The rear bearing of a small motor needs a holder that also closes the motor off from the electronics behind it. Datum: the rear end of the motor's sleeve, z rearward.

The sleeve has a 38 mm bore and M2 threads on a 43 mm circle: 90, 220 and 330° for this part, 30, 150 and 270° for the board's screws, whose spacers stand on it. The bearing, 10 x 15 x 4, lies at z -4.6 to -0.6 and must slide. Behind it come a shim and a wave spring, 12.4 x 14.8 mm, which need a seat at z 0.2 and press with 35 N.

The windings reach z -0.4 between Ø26 and Ø34.6. Five leads, 7.4 x 1.4 together, go outward at 0°, centred on z -0.95. A hub of Ø11.7 turns through the middle, a disc of Ø30 at z 1.7, and the rotor up to z -4.4. 1,500 a year.

There is little depth here: windings end 0.4 mm in front of the sleeve's edge and a disc turns 1.7 mm behind it. A 1.2 mm plate of Ø48 fits between, 0.4 and 0.5 mm clear.

It is turned from 6061, with pilot, face and bearing seat in one chucking, so that the bearing stands true to the motor. It is milled on its stub, which is faced off last.

The pilot has 0.005 mm of play in the sleeve and is 2.5 mm long. I hollow it to 35.6 mm to make room for the windings, and cut an 8 mm slot through it for the leads.

A boss of Ø17.6 reaches 3.9 mm forward and holds the bearing in a bore of 15.01 mm, in which it slides. The bore ends at z 0.2, where the last 1 mm of plate carries the spring. The hole of 12.6 mm clears the hub.

The part in FreeCAD (millimetres):

```python
"""Bearing plate. Also shuts the motor off from the electronics, and keeps its leads away from the disc that turns behind it.

z 0 is the rear end of the motor's sleeve. Sizes that end in _AT count from the front face of the drive's housing, 36.4 ahead of it.
"""

import math
import FreeCAD as App
import Part
from FreeCAD import Vector

EDGE = 0.2
LEAD_IN = 0.3
RIB_ANGLES = (90, 220, 330)  # the plate's own screws; the second is 10 degrees off even spacing, so that the plate fits one way only
COVER_COUNT = len(RIB_ANGLES)
WALL = 1.2  # the plate's thickness
M2_CLEAR = 2.2
PILOT_PLAY = 0.005  # grade 6 transition fits, each turned in one chucking with its bearing seat
FLOAT_PLAY = 0.01
STATOR_D = 38
END_TURN_ROOM_D = 35.6
BALL_D = 15
BALL_W = 4
REAR_BALL_AT = 31.8
BALL_SEAT_L = 3.3
NOSE_D = 17.6
PLATE_AT, PLATE_D, PLATE_PCD, PLATE_BORE, PLATE_PILOT_L = 36.4, 48, 43, 12.6, 2.5
SPRING_ROOM = 0.6
SPRING_SHIM_T = 0.2  # picked from 0.1 to 0.55 in steps of 0.05, to leave the spring its room at any width of the two bearings
PLATE_BOSS_L = PLATE_AT - REAR_BALL_AT - BALL_W + BALL_SEAT_L
HUB_AT = REAR_BALL_AT + BALL_W
BOARD_START = 30
LEAD_SLOT_W = 8


def on_circle(pcd, angles):
    """Points (x, y) at these angles."""
    return [(pcd / 2 * math.cos(a), pcd / 2 * math.sin(a)) for a in map(math.radians, angles)]


def bolt_circle(pcd, count, start=0):
    """Evenly spaced points (x, y)."""
    return on_circle(pcd, [start + 360 * k / count for k in range(count)])


PLATE_HOLES = on_circle(PLATE_PCD, RIB_ANGLES)
BOARD_HOLES = bolt_circle(PLATE_PCD, COVER_COUNT, BOARD_START)


def chamfered(outline):
    """The outline's points (diameter, z), with each chamfer as its two ends."""
    points = []
    for k, (d, z, *size) in enumerate(outline):
        if not size:
            points.append((d, z))
            continue
        for other in (outline[k - 1], outline[(k + 1) % len(outline)]):
            share = size[0] / math.hypot((other[0] - d) / 2, other[1] - z)
            points.append((d + (other[0] - d) * share, z + (other[1] - z) * share))
    return points


def half_section(outside, bore=None):
    """The face to revolve. Outside and bore both run from front to rear; without a bore the piece is solid."""
    bore = bore or [(0, outside[0][1]), (0, outside[-1][1])]
    points = [Vector(d / 2, 0, z) for d, z in chamfered(outside + bore[::-1])]
    return Part.Face(Part.makePolygon(points + points[:1]))


def lead_slot(z, length):
    """The leads' way out, through the stator's sleeve and the bearing plate's pilot."""
    corner = Vector(STATOR_D / 2 - LEAD_SLOT_W / 2, -LEAD_SLOT_W / 2, z)
    return Part.makeBox(LEAD_SLOT_W, LEAD_SLOT_W, length, corner)


PLATE_OUTSIDE = [(NOSE_D, -PLATE_BOSS_L, EDGE), (NOSE_D, 0), (END_TURN_ROOM_D, 0), (END_TURN_ROOM_D, -PLATE_PILOT_L),
                 (STATOR_D - PILOT_PLAY, -PLATE_PILOT_L, LEAD_IN), (STATOR_D - PILOT_PLAY, 0),
                 (PLATE_D, 0, EDGE), (PLATE_D, WALL)]
SPRING_SEAT_Z = HUB_AT + SPRING_SHIM_T + SPRING_ROOM - PLATE_AT
PLATE_INSIDE = [(BALL_D + FLOAT_PLAY, -PLATE_BOSS_L, LEAD_IN), (BALL_D + FLOAT_PLAY, SPRING_SEAT_Z), (PLATE_BORE, SPRING_SEAT_Z), (PLATE_BORE, WALL)]

plate = half_section(PLATE_OUTSIDE, PLATE_INSIDE).revolve(Vector(0, 0, 0), Vector(0, 0, 1), 360)
plate = plate.cut(lead_slot(-PLATE_PILOT_L, PLATE_PILOT_L))
for x, y in PLATE_HOLES + BOARD_HOLES:
    plate = plate.cut(Part.makeCylinder(M2_CLEAR / 2, WALL, Vector(x, y, 0)))

result = plate.removeSplitter()
Part.show(result)
```
